Design the upper front cover of a table-top robot's body, which also carries the face's fixed nose; one is needed, for indoor use at up to 50 °C. Measured from mid-width and the body's underside, it covers a flat front 94 mm wide from 52 to 124 mm up, with top corners of 4.5 mm radius, over a cavity that is 84 mm wide and ends 94.5 mm up; a lower cover ends at 52 mm, and a servo lies 0.13 mm behind the front plane, from 12 mm left to 9.8 mm right and from 97.8 to 117.6 mm up. A visitor may push the nose straight back with 30 N, and the servo's lower edge can press the cover outward with 14 N while it is held along its sides. Self-adhesive foil tape holds it there, lapping 6 mm onto its front, and peels off to give access to the servo.

The servo's face is the best support for a push on the nose, so the nose sits in front of it. Its ball is centred 99.2 mm up and 7.3 mm left of the middle. The 30 N then closes the 0.13 mm gap and passes into the servo instead of bending the cover over the cavity.

The plate is 94 × 71.8 × 2.5 mm, which leaves a 0.2 mm seam to the lower cover. For the outward 14 N, held at its sides, the moment is 14 × 94 / 4 = 329 N mm. Even a strip only 40 mm high then sees about 8 MPa, which ABS bears.

A triangular prism 5.5 mm high carries the 13 mm ball and thickens the plate to 8 mm there. The back is flat, so the piece is filament-printed lying down with the nose upward. ABS is chosen for the 50 °C. The front edges are broken by 0.4 mm.

The model, in build123d:

```python
"""Nose plate, lying on its back: x from mid-width, y up from its lower edge, which is 52.2 mm above the body's underside, z out to the front."""

from build123d import *

CASE_W = 94
CASE_H = 124
CASE_R = 4.5
EDGE_BREAK = 0.4
PLATE_T, MOUTH_PLATE_H, SEAM = 2.5, 52, 0.2
NOSE_PLATE_H = CASE_H - MOUTH_PLATE_H - SEAM
NOSE = [(-16, 42), (9.5, 41), (-9.5, 57.5)]
NOSE_H, BALL_D, BALL_AT = 5.5, 13, (-7.3, 47)
LOW_EDGE = (Align.CENTER, Align.MIN)

with BuildPart() as plate:
    with BuildSketch() as outline:
        Rectangle(CASE_W, NOSE_PLATE_H, align=LOW_EDGE)
        fillet(outline.vertices().group_by(Axis.Y)[-1], CASE_R)
    extrude(amount=PLATE_T)
    chamfer(plate.faces().sort_by(Axis.Z)[-1].edges(), EDGE_BREAK)
    with BuildSketch(Plane.XY.offset(PLATE_T)):
        Polygon(*NOSE, align=None)
    extrude(amount=NOSE_H)
    with Locations((*BALL_AT, PLATE_T + NOSE_H)):
        Sphere(BALL_D / 2)

result = plate.part
```
